Each process module has two slanting sides near its nose, and behind them sit pump line and trap. We want a closure there that one person removes without tools left hanging or hinges in the way, because the neighbouring module stands close.

The opening is 487.3 mm wide and 783.1 mm high, between steel posts, with a sole plate below and a rail above. The closure should lie flush with the frame. Measured from the lower edge's middle, the sole has two round sockets, 8.5 mm in diameter and 5 mm deep, 239.9 mm to either side and 8.7 mm behind the outer face. A bought flush quarter-turn latch needs a 50 mm hole with its centre 35 mm below the rail, which its cam grips from behind. There is no load except handling. Clean room air, wiped with solvent. 96 a year.

A lift-out panel needs no swinging room: it stands in the sole and one latch holds its top.

It is a shallow tray of 1.52 mm DC01, 481.3 x 780.1 mm, so that 3 mm stays free at each side and above. Flanges 12.7 mm deep on all four edges stiffen the large flat face and hide the cut edges.

Both side flanges run on 2.5 mm below the lower edge as tabs, 8 mm wide. Across its diagonal a tab measures 8.1 mm, so it enters the 8.5 mm socket with little play. The 3 mm gap under the rail is what lets the panel rise until the tabs are free.

The latch hole sits on the middle line, 748.1 mm above the lower edge.

Everything comes from one blank, cut by laser and bent. The corners are left open by a narrow relief, so nothing is welded. Powder coating stands up to the wiping.

The model, in build123d:

```python
"""Taper panel."""

from itertools import pairwise
from math import acos, atan2, degrees, hypot, sin, tan
from build123d import *

SHEET = 1.52
DECK_T = 3.04
CORNER_GAP = 0.4
TUBE_S = 25.4
TUBE_L = 50.8
BASE_X = 562
NOSE_HALF = 205
TAPER_X = 1068
HALF_W = 328
SOLE_Z = 84
SOLE_T = 19.05
DECK_Z = 940
PANEL_DEPTH, PANEL_GAP, PANEL_TAB, LATCH_DROP, LATCH_HOLE = 12.7, 3, 2.5, 35, 50
SILL_Z = SOLE_Z + SOLE_T
RAIL_Z = DECK_Z - DECK_T - TUBE_L
TAPER_L = hypot(TAPER_X - BASE_X, HALF_W - NOSE_HALF)
TAPER_BAY = (4 + TUBE_S, TAPER_L - 4)
Z = Vector(0, 0, 1)
CUT = Mode.SUBTRACT


def rounded(points, r):
    return [(p[0], p[1], r) for p in points]


def inset(points, by, closed=True):
    """The polyline that runs parallel on the left."""
    p = [Vector(q[0], q[1]) for q in points]
    lefts = [Z.cross((b - a).normalized()) for a, b in pairwise(p + p[:1] if closed else p)]
    pairs = pairwise(lefts[-1:] + lefts if closed else lefts[:1] + lefts + lefts[-1:])
    return [tuple(q + (a + b) * (by / (1 + a.dot(b))))[:2] for q, (a, b) in zip(p, pairs)]


def bent_path(points, radii, closed=False):
    """Straights and tangent arcs through corner points; a negative radius is a chamfer of that size."""
    corners = []
    for k, (p, r) in enumerate(zip(points, radii)):
        if not r:
            corners.append((p, None, p))
            continue
        a, b = (points[k - 1] - p).normalized(), (points[(k + 1) % len(points)] - p).normalized()
        half = acos(a.dot(b)) / 2
        if r < 0:
            corners += [(q, None, q) for q in (p - a * r, p - b * r)]
        else:
            corners.append((p + a * (r / tan(half)), p + (a + b).normalized() * (r / sin(half) - r), p + b * (r / tan(half))))
    edges = []
    for this, following in pairwise(corners + corners[:1] if closed else corners):
        if this[1] is not None:
            edges.append(Edge.make_three_point_arc(*this))
        if (following[0] - this[2]).length > 1e-6:
            edges.append(Edge.make_line(this[2], following[0]))
    return Wire(edges)


def outline(points):
    """A closed wire through (u, v) or (u, v, corner radius)."""
    return bent_path([Vector(p[0], p[1]) for p in points], [p[2] if len(p) > 2 else 0 for p in points], closed=True)


def across(axis, at, frame):
    plane = {"x": Plane.YZ.offset(at), "y": Plane.XZ.offset(-at), "z": Plane.XY.offset(at)}[axis]
    plane = Plane(frame * plane.location)
    return plane, -plane.z_dir if axis == "y" else plane.z_dir


def prism(points, start, end, axis="z", mode=Mode.ADD, frame=Location()):
    plane, way = across(axis, start, frame)
    with BuildSketch(plane) as sketch:
        add(Face(outline(points)))
    extrude(sketch.sketch, end - start, dir=way, mode=mode)


def block(x0, x1, y0, y1, z0, z1, mode=Mode.ADD, r=0, frame=Location()):
    prism(rounded([(x0, y0), (x1, y0), (x1, y1), (x0, y1)], r), z0, z1, "z", mode, frame)


def rod(d, start, end, at=((0, 0),), axis="z", mode=Mode.ADD, frame=Location()):
    plane, way = across(axis, start, frame)
    with BuildSketch(plane) as sketch:
        with Locations(*at):
            Circle(d / 2)
    extrude(sketch.sketch, end - start, dir=way, mode=mode)


def drill(d, start, end, at=((0, 0),), axis="z", frame=Location()):
    rod(d, start, end, at, axis, CUT, frame)


def folded(points, start, end, axis="z", t=SHEET, frame=Location()):
    """A strip of sheet on the left of a polyline, bent at an inside radius of one thickness."""
    p = [Vector(*q) for q in points]
    left = [(b - a).cross(c - b).Z > 0 for a, b, c in zip(p, p[1:], p[2:])]
    near = [(*q, r) for q, r in zip(points, [0, *(2 * t if k else t for k in left), 0])]
    far = [(*q, r) for q, r in zip(inset(points, t, closed=False), [0, *(t if k else 2 * t for k in left), 0])]
    prism(near + far[::-1], start, end, axis, frame=frame)


def tray(points, depths, t=SHEET, relief=CORNER_GAP):
    """A sheet with its outer face on z = 0 and a flange folded down from each edge that has a depth; corners are relieved."""
    flat = inset(points, 2 * t)
    prism(flat, -t, 0)
    inner = inset(points, t)
    for (a, b), corners, depth in zip(pairwise(flat + flat[:1]), pairwise(inner + inner[:1]), depths):
        edge = Pos(*a) * Rot(Z=degrees(atan2(b[1] - a[1], b[0] - a[0])))
        start, end = ((edge.inverse() * Pos(*p)).position.X for p in corners)
        if depth:
            folded([(t, 0), (-2 * t, 0), (-2 * t, -depth)], relief, hypot(b[0] - a[0], b[1] - a[1]) - relief, "x", t, edge)
            block(start + CORNER_GAP, end - CORNER_GAP, -2 * t, -t, -depth, -3 * t, frame=edge)


def lift_out_panel(w, h, tabs=True, depth=PANEL_DEPTH):
    """For an opening w by h, about the middle of its lower edge. Two tabs stand in the sill and a latch grips the rail above."""
    half = w / 2 - PANEL_GAP
    tray([(-half, 0), (half, 0), (half, h - PANEL_GAP), (-half, h - PANEL_GAP)], [depth] * 4)
    drill(LATCH_HOLE, -SHEET, 0, [(0, h - LATCH_DROP)])
    for side in (1, -1):
        if tabs:
            block(side * (half - SHEET), side * half, -PANEL_TAB, 5, -depth, 8 - depth)
        else:  # ears between the posts
            block(side * (half - 5), side * (w / 2 - 0.2), 0, SHEET, -PANEL_DEPTH, -4.7)


with BuildPart() as part:
    lift_out_panel(TAPER_BAY[1] - TAPER_BAY[0], RAIL_Z - SILL_Z)

result = part.part
```
